- Carries the battery of a classroom satellite model, and the holder of its charging socket. 50 needed yearly.
- Datum: centre of the top face, x right, y back.
- Four posts clamp it at x and y ±32.5; their M3 studs are 8 mm long and need 5 mm in the next post.
- Three cells, 18.6 mm diameter and 65 long, lie along y at x = −19.1, 0 and 19.1, on a foam pad 44 x 34 mm.
- Two straps, 2.5 mm wide, hold them down at y = ±19, each pulled to 30 N at most.
- The socket holder stands on M3 screws at x 40.5, y 21 and 29.
- Room: 94 x 94 mm between the rails.
- A knock presses the battery down with 30 N. The model may fall off a table, and the battery must stay on.

A fall decides the material: ABS sheet bends where acrylic would crack. It is laser-cut, 91 x 93 mm with 5 mm corners, and 3 mm thick, which leaves exactly 5 mm of each stud for the next post.

Windows lighten the plate, but they stop at a whole deck of 28 x 44 mm under the cells. At mid-span 50 mm of unbroken plate carries the knock: 30 × 65 / 4 = 488 N mm over 75 mm³ is 6.5 MPa.

The strap slots begin right under the outer cells' axes, at x = ±19.1, so the straps pull the plate up where the cells press it down, and hardly bend it from side to side. Lengthwise they do bend it, since the pad presses between them, within y = ±17: at most 2 × 30 × (19 − 17 / 2) = 630 N mm, or 8.4 MPa over the same 75 mm³. With the knock that makes 14.9 MPa, and ABS yields at about 40. Their corners have a 1 mm radius, against cracks.

Round pads of 9 mm fill in the window's corner at the socket holder's screws. The plate also has a wide notch on the left, and board and corner holes outside the battery's area.

CAD program (CadQuery, mm):

```python
"""Battery tray. The origin is the centre of its underside, 3 mm below the brief's datum."""

import cadquery as cq

END_H = 7
BOTTOM_Z = 6.5
M3_CLEAR = 3.4
POST_PITCH = 65
FOOT_POST = 18
TRAY_X, TRAY_Y, TRAY_T, TRAY_R = 91, 93, 3, 5
TRAY_1_Z = BOTTOM_Z + END_H + FOOT_POST
NOTCH_DEPTH, NOTCH_MOUTH, NOTCH_FLOOR = 12, 74, 46  # the cable way on -x
TRAY_RIM = 7
FRONT_APEX, SIDE_APEX = 10, 16.5  # where the windows' points lie from the middle
BACK_WINDOW = [(0, 10), (20, 30), (14, 35), (-14, 35), (-20, 30)]
TRAY_WINDOW_R = 1.5
STANDOFF_PAD = 9
M25_CLEAR = 2.7
CORNER_HOLES = (78, 85)
SPARE_HOLES, SPARE_Y = (49, 58), 9.5  # Raspberry Pi pattern
DECK = (28, 44)  # the battery tray is left whole here, under the cells
TIE_Y, TIE_SLOT, TIE_SLOT_R = 19, (5, 4.5), 1  # the slots begin under the outer cells' axes, so that the ties pull where the cells press
CELL_D, CELL_L = 18.6, 65  # flat-top 18650, at its largest
CARD_T = 0.5  # insulating fibre card
CELL_PITCH = CELL_D + CARD_T
UNO_Y = -26
UNO_HOLES = [(24.13, 13.97), (-24.13, 15.24), (-8.89, 66.04), (19.05, 66.04)]
ARM_AT = (43.5, 25, 50)
HOLDER_HOLES = [(-3, y) for y in (-4, 4)]
HOLDER_AT = (*ARM_AT[:2], TRAY_1_Z + TRAY_T)
CORNERS = [(sx, sy) for sx in (-1, 1) for sy in (-1, 1)]
POSTS = [(sx * POST_PITCH / 2, sy * POST_PITCH / 2) for sx, sy in CORNERS]
STANDOFFS = [(x, UNO_Y + y) for x, y in UNO_HOLES]
BOARD_HOLES = STANDOFFS + [(sx * SPARE_HOLES[0] / 2, SPARE_Y + sy * SPARE_HOLES[1] / 2) for sx, sy in CORNERS]
HOLDER_SCREWS = [(HOLDER_AT[0] + x, HOLDER_AT[1] + y) for x, y in HOLDER_HOLES]


def tray_plate(board_holes, deck=None):
    """The outline, the windows, which stop at the deck if there is one, and the holes."""
    left, front, right = -TRAY_X / 2, TRAY_Y / 2 - TRAY_RIM, TRAY_X / 2 - TRAY_RIM
    outline = [
        (left, -TRAY_Y / 2),
        (-left, -TRAY_Y / 2),
        (-left, TRAY_Y / 2),
        (left, TRAY_Y / 2),
        (left, NOTCH_MOUTH / 2),
        (left + NOTCH_DEPTH, NOTCH_FLOOR / 2),
        (left + NOTCH_DEPTH, -NOTCH_FLOOR / 2),
        (left, -NOTCH_MOUTH / 2),
    ]
    plate = cq.Workplane("XY").polyline(outline).close().extrude(TRAY_T).edges("|Z").fillet(TRAY_R)

    windows = (
        cq.Workplane("XY")
        .polyline([(0, -FRONT_APEX), (FRONT_APEX - front, -front), (front - FRONT_APEX, -front)]).close()
        .polyline([(SIDE_APEX, 0), (right, SIDE_APEX - right), (right, right - SIDE_APEX)]).close()
        .polyline(BACK_WINDOW).close()
        .extrude(TRAY_T)
    )
    if deck:
        windows = windows.cut(cq.Workplane("XY").rect(*deck).extrude(TRAY_T))
    windows = windows.edges("|Z").fillet(TRAY_WINDOW_R)
    pads = cq.Workplane("XY").pushPoints(STANDOFFS).circle(STANDOFF_PAD / 2).extrude(TRAY_T)

    return (
        plate.cut(windows.cut(pads))
        .pushPoints(POSTS).circle(M3_CLEAR / 2).cutThruAll()
        .pushPoints(board_holes).circle(M25_CLEAR / 2).cutThruAll()
        .rarray(*CORNER_HOLES, 2, 2).circle(M25_CLEAR / 2).cutThruAll()
    )


tie_slots = (
    cq.Workplane("XY")
    .rarray(2 * CELL_PITCH + TIE_SLOT[0], 2 * TIE_Y, 2, 2)
    .rect(*TIE_SLOT)
    .extrude(TRAY_T)
    .edges("|Z")
    .fillet(TIE_SLOT_R)
)
holder_pads = cq.Workplane("XY").pushPoints(HOLDER_SCREWS).circle(STANDOFF_PAD / 2).extrude(TRAY_T)

result = (
    tray_plate([(x, y) for x, y in BOARD_HOLES if y > CELL_L / 2], DECK)
    .union(holder_pads)
    .pushPoints(HOLDER_SCREWS).circle(M3_CLEAR / 2).cutThruAll()
    .cut(tie_slots)
)
```
